At the foot of a vertical shaft in a small wheel drive, motion turns through 90° to the axle, one to one. You have the shaft's gear; its partner on the axle exists.

Both gears share one apex, where the axes cross; measure up from there. The partner is acetal, a straight mitre gear with 12 teeth of module 0.9, 20° pressure angle, and teeth over the outer third of the cone. Axle and partner's hub reach 2.9 from the axle's axis.

The steel shaft is knurled, 2 across from height 5.0 to a shoulder at 10.5, and 3 across above. The housing's neck begins at 10.6, a ring 6 across with a 3.2 bore; it is polyamide, and must take your gear's thrust. The chamber round you is 12.5 × 13.5.

Torque is 34 mN·m in steady work and 68 at stall, speed up to 190 rpm, greased once for life. Quantity: 200,000 a year.

The partner fixes the teeth: 12 of module 0.9, on a 45° cone with the same apex, over its outer third. Against acetal I choose PA6, since unlike plastics wear each other less, and mould it, because moulded bevel teeth cost nothing extra per piece.

The heel is trimmed to 11.8 across, which leaves about 0.3 to the chamber's narrower walls. At the teeth's mean radius of 4.5, the stall torque is 68 / 4.5 = 15 N.

A hub 5.5 across runs up from the teeth to 10.5. It does two jobs. It lengthens the bore to 6.4 mm, of which the shaft fills 5.5, so the knurl has a long grip. Its end also meets the neck after 0.1 and takes the thrust that pushes the gears apart, 15 × tan 20° × cos 45° = 4 N, low enough for greased polyamide on polyamide.

The bore is 1.98, with a lead-in at the top where the shaft enters. The lower face stands at 4.1, clear of the axle.

The model, in CadQuery:

```python
"""Shaft pinion. Its origin is where the axle's axis crosses its own. Its hub bears the teeth's thrust on the foot of the housing's neck."""

from math import acos, cos, degrees, pi, radians, sin, sqrt, tan
import cadquery as cq

LEAD_IN = 0.3
BOSS_D = 5.5
BOSS_DRAFT = 1
SHAFT_D = 2
TIGHT = 0.02
PRESS_D = SHAFT_D - TIGHT
TYRE_D = 28
AXLE_Z = TYRE_D / 2
MITRE_TEETH, MITRE_MODULE, MITRE_TOE, MITRE_D, MITRE_BACK = 12, 0.9, 2 / 3, 11.8, 6  # the toe is a share of the cone distance
PRESSURE_ANGLE = radians(20)
BACKLASH = 0.1
PINION_TOP = 24.5


def polar(radius, angle):
    return radius * cos(radians(angle)), radius * sin(radians(angle))


def half_tooth(gear, radius):
    """Half the angle that an involute tooth takes at that radius."""
    teeth, module, shift = gear
    angle = acos(min(teeth * module / 2 * cos(PRESSURE_ANGLE) / radius, 1))
    return (pi / 2 + 2 * shift * tan(PRESSURE_ANGLE) - BACKLASH / 2 / module) / teeth + tan(PRESSURE_ANGLE) - PRESSURE_ANGLE - tan(angle) + angle


def root_radius(gear):
    teeth, module, shift = gear
    return module * (teeth / 2 + shift - 1.25)


MITRE_CONE = MITRE_TEETH * MITRE_MODULE / sqrt(2)  # from the apex to the heel
MITRE_FRONT = MITRE_TOE * (MITRE_CONE + 1.25 * MITRE_MODULE) / sqrt(2)  # from the apex to the face inside the teeth


def mitre_teeth():
    """The teeth of a straight mitre gear with its apex at the origin, pointing down; they have the involute of the back cone."""
    gear = (MITRE_TEETH * sqrt(2), MITRE_MODULE, 0)
    root, tip = root_radius(gear), MITRE_CONE + MITRE_MODULE
    flank = MITRE_CONE * cos(PRESSURE_ANGLE)
    sections = []
    for share in (MITRE_TOE, 1.2):
        reach = share * MITRE_CONE * sqrt(2)
        low, high = [
            [polar(share * r, side * degrees(half_tooth(gear, r))) for r in (flank, MITRE_CONE, tip)]
            for side in (-1, 1)
        ]
        sections.append(
            cq.Workplane(cq.Plane(origin=(0, 0, reach), xDir=(1, 0, -1), normal=(1, 0, 1)))
            .moveTo(*low[0])
            .threePointArc(low[1], low[2])
            .lineTo(*high[2])
            .threePointArc(high[1], high[0])
            .lineTo(share * (root - 0.4), high[0][1])
            .lineTo(share * (root - 0.4), low[0][1])
            .close()
            .val()
        )
    blank = cq.Workplane("XY").circle(MITRE_D / 2).extrude(MITRE_BACK)
    tooth = cq.Workplane(obj=cq.Solid.makeLoft(sections, True)).intersect(blank).val()
    return cq.Workplane("XY").polarArray(0, 0, 360, MITRE_TEETH).eachpoint(lambda loc: tooth.moved(loc))


top = PINION_TOP - AXLE_Z
slope = (MITRE_CONE - 1.25 * MITRE_MODULE) / (MITRE_CONE + 1.25 * MITRE_MODULE)

# the gear's cone, the boss and the bore with a lead-in at its mouth
hub = (
    cq.Workplane("XZ")
    .polyline([
        (PRESS_D / 2, MITRE_FRONT),
        (slope * MITRE_FRONT, MITRE_FRONT),
        (slope * MITRE_BACK, MITRE_BACK),
        (BOSS_D / 2, MITRE_BACK),
        (BOSS_D / 2 - (top - MITRE_BACK) * tan(radians(BOSS_DRAFT)), top),
        (PRESS_D / 2 + LEAD_IN, top),
        (PRESS_D / 2, top - LEAD_IN),
    ])
    .close()
    .revolve(360, (0, 0, 0), (0, 1, 0))
)

result = hub.union(mitre_teeth())
```
